A water-jet thruster stands upright just outside the edge of an underwater vehicle's float, and this bracket holds it there. Take the top edge of the float's lip as datum. The thruster's axis is 49 mm outside it. A pipe ring round the thruster has an M8 threaded boss that points at the float; the boss's face is 10 mm outside the edge and its axis 31.2 mm below the lip's top. Two M6 bolts go down into the float 30 mm inside the edge, 36 mm apart. The float's body rises from a fillet that starts 51 mm inside. Lip and base together are 18.2 mm thick. The jet pushes down with 40 N and may be knocked against a boat. Each vehicle has two, so 24 a year, in sea water.

The load hangs outside an edge and the bolts are on top, so an angle is enough: a foot on the lip and a leg down past its edge. It is laser-cut from 5 mm 316 and folded once, with no welds.

The jet acts 49 mm outside the lip's edge, where the foot begins to bear: 40 × 49 = 2.0 N m. Over the 60 mm width that is about 8 MPa, so the thickness is there for knocks.

The leg's outer face meets the boss, and its inner face stays 5 mm off the lip. That equals the inside bend radius, so the bend clears the lip's edge. The foot is 59 mm long and ends 2 mm short of the float's fillet.

The 9 mm hole for the ring's bolt is 36.2 mm below the foot's top. There the bolt's head fits under the float's base.

The part in build123d (millimetres):

```python
"""Upright bracket, drawn upside down: z = 0 is the foot's top, 5 above the lip, and +z points down; x = 0 is 10 outside the lip's edge."""

from build123d import *

X = Vector(1, 0, 0)
Y = Vector(0, 1, 0)
SIDES = (-1, 1)
CLEAR = {3: 3.4, 4: 4.5, 6: 6.6, 8: 9, 10: 11, 12: 13.5, 16: 17.5}
UPRIGHT_AT = (66, -4, 832)
BRACKET_T = 5
BRACKET_R = 5
UPRIGHT_BRACKET, UPRIGHT_SCREWS = (60, 59, 52), (18, 40)
FLOAT_BASE_Z = 845
BASE_T = 15
SKIN_T = 3.2
LIP_Z = FLOAT_BASE_Z + BASE_T


def frame(origin, z, x):
    return Location(Plane(origin=origin, x_dir=x, z_dir=z))


def folded(line, t, r):
    """The section of a bent strip in XZ, about its middle line."""
    with BuildSketch(Plane.XZ) as section:
        with BuildLine():
            FilletPolyline(*line, radius=r + t / 2)
        trace(line_width=t)
    return section.sketch


def angle_line(foot, leg):
    return [(foot, BRACKET_T / 2), (BRACKET_T / 2, BRACKET_T / 2), (BRACKET_T / 2, leg)]


def angle_bracket(width, foot, leg, screws, eye_z, eye_d=CLEAR[8], screw_d=CLEAR[6]):
    """The foot lies on z = 0 along +x; what it carries bears on the face x = 0."""
    t = BRACKET_T
    with BuildPart() as bracket:
        extrude(folded(angle_line(foot, leg), t, BRACKET_R), width / 2, both=True)
        with Locations(*screws):
            Hole(screw_d / 2, 2 * t)
        with Locations(frame((0, 0, eye_z), X, Y)):
            Hole(eye_d / 2, 2 * t)
    return bracket.part


UPRIGHT_FOOT = [(UPRIGHT_SCREWS[1], s * UPRIGHT_SCREWS[0]) for s in SIDES]
UPRIGHT_TOP = LIP_Z + SKIN_T + BRACKET_T

result = angle_bracket(*UPRIGHT_BRACKET, UPRIGHT_FOOT, UPRIGHT_TOP - UPRIGHT_AT[2])
```
